A welding gantry's beam rests on jack screws, and each screw needs a piece that passes its load into the beam's 15 mm bottom flange. The screw ends in a flat shoulder 36 mm across, its rim chamfered by 1.5 mm, with a 20 mm stud rising from its centre through a 24 mm hole in the flange to a nut on top; shoulder and flange are 30 mm apart. The hole's centre is 42 mm from the flange's edge and 58 mm outside the nearest web. Each point carries up to 15 kN besides the nut's clamping force, indoors in a dusty welding hall, and 288 pieces are needed a year.

The load arrives on a small shoulder and must leave over a wide patch, because the flange has no web directly above it. A plain thick ring does this. It is turned from S235 bar and blackened.

The outside is 84 mm, which brings it exactly to the flange's edge, 42 mm from the hole. The height is the 30 mm between shoulder and flange. A 21 mm bore passes the 20 mm stud with 0.5 mm all round.

All edges have 1 mm chamfers. Between the bore's chamfer and its own, the shoulder bears on about 440 mm², so 15 kN gives 34 MPa. At 215 MPa, the yield of S235 in bar this thick, it would carry 95 kN, which leaves 80 kN for the nut's clamping. On the flange side about 4,800 mm² are left round the 24 mm hole, and the pressure falls to 3 MPa. Mild steel is ample for both.

The model, in build123d:

```python
"""Jack pad."""

import math
from collections import namedtuple
from build123d import *

Turned = namedtuple("Turned", "outer inner edge", defaults=[(), 0.5])


def oblong(width, height, radius, centre=(0, 0)):
    return [(centre[0] + i * width / 2, centre[1] + j * height / 2, radius) for i, j in ((-1, -1), (1, -1), (1, 1), (-1, 1))]


LEAD_IN = 0.6
JACK_PAD = Turned(((84, 30),), ((21, 30),), 1)
WAYS = {"+X": (1, 0, 0), "-X": (-1, 0, 0), "+Y": (0, 1, 0), "-Y": (0, -1, 0), "+Z": (0, 0, 1), "-Z": (0, 0, -1)}


def spot(side, level, point):
    u, v = point
    return Vector({"X": (level, u, v), "Y": (u, level, v), "Z": (u, v, level)}[side[1]])


def on(side, level, point=(0, 0)):
    """The place on a side of a piece whose z axis points out of it."""
    return Plane(spot(side, level, point), x_dir=(0, 1, 0) if side[1] == "X" else (1, 0, 0), z_dir=WAYS[side]).location


def mouths(cut, frame=Location()):
    return [frame * cut.frame * on(cut.side, cut.level, point) for point in cut.points]


def outline(corners, inset=0):
    """A face from corners (u, v, radius) that run anticlockwise, set in all round."""
    edges, ends = [], []
    for before, (u, v, radius), after in zip([corners[-1], *corners], corners, [*corners[1:], corners[0]]):
        corner = Vector(u, v)
        come, go = (corner - Vector(*before[:2])).normalized(), (Vector(*after[:2]) - corner).normalized()
        turn = math.atan2(come.cross(go).Z, come.dot(go))
        inward = Vector(0, 0, 1).cross(come + go).normalized()
        corner += inward * (inset / math.cos(turn / 2))
        radius = max(radius - inset * math.copysign(1, turn), 1) if radius else 0
        leg, rise = radius * abs(math.tan(turn / 2)), math.copysign(radius / math.cos(turn / 2) - radius, turn)
        ends.append((corner - come * leg, corner + inward * rise, corner + go * leg, radius))
    for (start, middle, end, radius), following in zip(ends, [*ends[1:], ends[0]]):
        edges += [Edge.make_three_point_arc(start, middle, end)] if radius else []
        edges.append(Edge.make_line(end, following[0]))
    return Face(Wire(edges))


def prism(corners, axis, start, end):
    """An outline drawn straight along an axis."""
    plane = {"X": Plane.YZ.offset(start), "Y": Plane.XZ.offset(-start), "Z": Plane.XY.offset(start)}[axis]
    return Solid.extrude(plane * outline(corners), Vector(WAYS["+" + axis]) * (end - start))


def revolved(profile, place=Location()):
    """A profile of (radius, z) turned about the z axis of a place."""
    return place * Solid.revolve(Face(Wire.make_polygon([(r, 0, z) for r, z in profile])), 360, Axis.Z)


def rod(diameter, start, end, place=Location()):
    return place * Solid.make_cylinder(diameter / 2, abs(end - start), Plane.XY.offset(min(start, end)))


def hole_depth(cut):
    """How deep the full diameter of the drill goes."""
    return cut.depth + {"tap": math.ceil(2 * cut.extra), "ream": cut.extra, "drill": 0}[cut.kind]


def drill_size(cut):
    return round(cut.size - {"tap": cut.extra, "ream": 0.2, "drill": 0}[cut.kind], 2)


def cutter(cut):
    """What one feature takes away, at the origin, opening toward +z."""
    if cut.kind in ("drill", "ream", "tap"):
        r, deep = drill_size(cut) / 2, hole_depth(cut)
        mouth = [(cut.size / 2, -cut.depth), (r, -cut.depth)] if cut.kind != "drill" else []
        return revolved([(0, 0.5), (cut.size / 2, 0.5), *mouth[:1 + bool(cut.extra)], (r, -deep), (0, -deep - r * math.tan(math.radians(31)))])
    if cut.kind == "seat":
        r = cut.size / 2
        return revolved([(0, 0), (r + LEAD_IN, 0), (r, -LEAD_IN), (r, -cut.depth), (0, -cut.depth)])
    end = cut.depth if cut.kind == "face" else -cut.depth
    return prism(oblong(*cut.size), "Z", 0, end) if isinstance(cut.size, tuple) else rod(cut.size, 0, end)


def machine(cuts):
    """Cuts the features, one pattern after another, from the part that is being built."""
    for cut in cuts:
        tool = cutter(cut)
        with Locations(*mouths(cut)):
            add(tool, mode=Mode.SUBTRACT)


def contour(steps, edge, sign):
    """(radius, z) along the outside (sign 1) or the bore (sign -1) of a turned piece, its standing edges chamfered."""
    points, z = [], 0
    for k, (d, length) in enumerate(steps):
        r = d / 2
        free = [not 0 <= n < len(steps) or sign * (d - steps[n][0]) > 2 * edge for n in (k - 1, k + 1)]
        points += [(r - sign * edge, z), (r, z + edge)] if free[0] else [(r, z)]
        z += length
        points += [(r, z - edge), (r - sign * edge, z)] if free[1] else [(r, z)]
    return points


def length_of(shape):
    return sum(length for _, length in shape.outer)


shape = JACK_PAD
cuts = ()

inside = contour(shape.inner, shape.edge, -1) or [(0, 0), (0, length_of(shape))]
with BuildPart() as part:
    with BuildSketch(Plane.XZ):
        Polygon(*contour(shape.outer, shape.edge, 1), *inside[::-1], align=None)
    revolve(axis=Axis.Z)
    machine(cuts)

result = part.part
```
